A sprayer's pump draws cooking oil from a glass bottle through this tube. Datum: bottle axis on the table, x rearward, z up; mm.

1. Pump socket: at x 17, opening downward, ø3.9 and 7 deep. The tube's end seats at z 124, past a small bead.
2. Bottle inside: radius 34, lowest floor at z 3.5, heel radius 9. Oil gathers at the front bottom corner when the nozzle points down; draw from there.
3. A steel strainer, ø6 and 10 long, plugs into the lower end with a tail 6 long and a ø3 barb.
4. Tube and strainer pass a neck of ø53.6 with the pump attached; the pump may be moved 7 sideways for that.
5. Refill 162 mm³ in about 0.5 s, with oil of 0.07 Pa·s.
6. Years in oil, washing at 60 °C, 200,000 a year.

The socket is behind the axis and the oil is in front, so the tube has to cross the bottle. It drops straight for 61.5 mm, turns through 58.5 degrees on a 48 mm radius, and runs on for 17.5 mm. With the strainer on, the middle of the intake is 3.7 mm above the lowest floor, close to the front corner. The whole shape spans about 50 mm from front to back, so it passes the neck when the head is shifted.

The tube is 4 mm outside and 2.5 mm inside. Over 128 mm of length, 162 mm³ in 0.5 s loses 8 × 0.07 × 0.128 × 3.2×10⁻⁷ / (π × 0.00125⁴), or about 3 kPa, little against the 100 kPa of air that pushes the oil up.

Polyethylene is the common choice, but stretched 20% over a barb in oil it tends to crack. TPU takes the stretch. It is extruded, cut and set warm, and one gentle bend keeps the bore open.

The model, in CadQuery:

```python
"""Dip tube. The origin is the middle of its upper end, which lies at x 17, z 124 from the brief's datum; x and z point the same way."""

from math import cos, radians, sin
import cadquery as cq

TUBE_R, TUBE_BORE_R, DIP_DROP, DIP_R, DIP_BEND, DIP_RUN = 2, 1.25, 61.5, 48, 58.5, 17.5


def tube(path, outer, inner):
    """A tube along a path."""
    return cq.Workplane("XY").circle(outer).circle(inner).sweep(path)


def bend_point(angle):
    """The point on the bend after a turn of angle degrees."""
    return -DIP_R * (1 - cos(radians(angle))), -DIP_DROP - DIP_R * sin(radians(angle))


path = (
    cq.Workplane("XZ")
    .lineTo(0, -DIP_DROP)
    .threePointArc(bend_point(DIP_BEND / 2), bend_point(DIP_BEND))
    .polarLine(DIP_RUN, -90 - DIP_BEND)
)

result = tube(path, TUBE_R, TUBE_BORE_R)
```
